This is the lower cross member of a glazed cabinet door's frame. The glass stands on it, and it joins the front panel, the rear liner and the door's gasket.

Datum: middle of the upper edge, at the back; x down, y forward, z along the door, mm.
1. Uprights at z ±233; door's lower edge at x 40.
2. Front panel at y 23, 10 thick. 3.5 × 9.5 tapping screws enter it from behind at x 19, z 0 and ±150; heads 6.6.
3. Liner against the back, down to x 25. M4 screws at x 7, z 0 and ±215, reaching 7 in.
4. The gasket's barbed dart pushes in from behind along x 32. It needs a mouth of 3 and a space 5.5 wide, 5 deep overall.
5. Glass: 5.2 kg, in sponge on the upper edge.
6. Chamber side up to 90 °C; painted finish to match the panel.

300 a year.

The gasket's groove runs the whole length and has an undercut, which would be slow to mill. An extrusion brings it along for nothing, so I take 6063-T6 aluminium, sawn to 466 mm, drilled and powder coated. The die is a modest tool, and the hollow section, 40 × 23 mm with 2 mm walls, carries the glass's 51 N easily.

Inside, the back wall thickens in two places. One boss, 6 mm deep, gives the liner's M4 screws their thread. The other is 7 mm deep and closes round the gasket's groove.

The panel's screws must not show in front, so their heads bear inside the rail on its front wall, through 4 mm holes. With a 2 mm wall, 7.5 mm of each screw is left for the panel. The driver reaches them through 9.5 mm holes in the back. Those end at x 23.75, so the liner covers them.

The model, in CadQuery:

```python
"""Bottom rail."""

import cadquery as cq

M4 = 4
DOOR_W, DOOR_T = 526, 33
STILE_W = 30
FACE_T = 10
HANDLE_DOWN = 21
SCREW_ACCESS = 9.5
RAIL_W = 40
PROFILE_WALL = 2
GROOVE_IN = 8
GROOVE_BOSS = (5, 7)
TAP_IN = 7
TAP_BOSS = (11, 6)
RAIL_PITCH = 215
FACE_PITCH = 150
FACE_CLEAR = 4
FRAME_T, FACE_W = DOOR_T - FACE_T, DOOR_W - 2 * STILE_W


def row(pitch, count):
    return [pitch * (k - (count - 1) / 2) for k in range(count)]


RAIL_TAPS = [(TAP_IN, z) for z in row(RAIL_PITCH, 3)]
FACE_SEATS = [(RAIL_W - HANDLE_DOWN, z) for z in row(FACE_PITCH, 3)]


def holes(sites, d, y=0, deep=4):
    """Holes at those sites, in the wall at that y."""
    return (
        cq.Workplane("XZ", origin=(0, y, 0))
        .pushPoints(sites)
        .circle(d / 2)
        .extrude(deep, both=True)
    )


def dart_groove(width):
    """Takes the gasket's dart."""
    neck = cq.Workplane("XY").center(width - GROOVE_IN, 0).rect(3, 3).extrude(FACE_W / 2, both=True)
    slot = (
        cq.Workplane("XY")
        .center(width - GROOVE_IN, 3.25)
        .rect(5.5, 3.5)
        .extrude(FACE_W / 2, both=True)
        .edges("|Z")
        .fillet(0.5)
    )
    return neck.union(slot)


def back_wall(width):
    """The inside of a profile's back: a boss for the liner's screws, and one round the dart's groove."""
    wall, (edge, top), web, step = PROFILE_WALL, TAP_BOSS, width - GROOVE_IN - GROOVE_BOSS[0], GROOVE_BOSS[1]
    return [(wall, top), (edge, top), (edge, wall), (web, wall), (web, step), (width - wall, step)]


def rail_profile():
    w, wall = RAIL_W, PROFILE_WALL
    hollow = (
        cq.Workplane("XY")
        .polyline(back_wall(w) + [(w - wall, FRAME_T - wall), (wall, FRAME_T - wall)])
        .close()
        .extrude(FACE_W / 2, both=True)
        .edges("|Z")
        .fillet(1)
    )
    return (
        cq.Workplane("XY")
        .box(w, FRAME_T, FACE_W, centered=(False, False, True))
        .edges("|Z")
        .fillet(0.5)
        .cut(dart_groove(w))
        .cut(hollow)
    )


# The screws of the face bear inside the rail, and are driven through holes in its back.
result = (
    rail_profile()
    .cut(holes(RAIL_TAPS, M4, deep=TAP_BOSS[1] + 1))
    .cut(holes(FACE_SEATS, SCREW_ACCESS))
    .cut(holes(FACE_SEATS, FACE_CLEAR, y=FRAME_T - PROFILE_WALL))
)
```
